Inside the top of a 78 mm round drone body we need a small shelf for two radio units. It is clamped between the rims of the collar below and the cap above by four M3 rods, on a 35 mm radius at 45° to the X and Y axes, with about 250 N each. Datum is the body's axis.

A receiver, 32 x 16 mm and 8 g, is taped underneath, long side along X. Its stiff aerial, 1.2 mm thick, stands up at X -14.5 into the cap. A navigation module, 25 mm square and 12 g, is taped on top. Its lead leaves on the +Y side and has to reach the controller below; the plug on that lead is 8.8 x 4.2 mm. The shelf must not disturb the radio or the compass. Ten a year.

Metal would screen the aerials, so the deck is phenolic laminate: non-magnetic, flat and stiff. The units weigh 20 g together, so 2 mm is ample, and the disc can be routed from an offcut.

It is as wide as the body, 78 mm, so that both rims clamp it all round. The rod holes are 3.4 mm, which lets it drop over four rods at once.

The aerial passes a 3.4 mm hole that just clears the navigation module's edge at 12.5 mm. A slot of 14 x 7 mm centred at Y +20 passes the module's lead with its plug on. It starts 4 mm beyond the module, which gives the lead room to turn down. A second slot, the same size, lies opposite at Y -20.

The model, in build123d:

```python
"""Deck. Clamped between collar and cap; it carries receiver and navigation antenna"""

from build123d import *

ARMS = 4
M3_CLEAR = 3.4
GUARD_T = 2
WEB_SLOT = (32, 7)
BODY_R = 39
ROD_R = 35
AERIAL_AT = -14.5
DECK_SLOT_Y = 20


def rod_places():
    return PolarLocations(ROD_R, ARMS, start_angle=45)


with BuildPart() as deck:
    with BuildSketch():
        Circle(BODY_R)
        with rod_places():
            Circle(M3_CLEAR / 2, mode=Mode.SUBTRACT)
        with Locations((0, DECK_SLOT_Y), (0, -DECK_SLOT_Y)):
            SlotOverall(2 * WEB_SLOT[1], WEB_SLOT[1], mode=Mode.SUBTRACT)
        with Locations((AERIAL_AT, 0)):
            Circle(M3_CLEAR / 2, mode=Mode.SUBTRACT)
    extrude(amount=GUARD_T)

result = deck.part
```
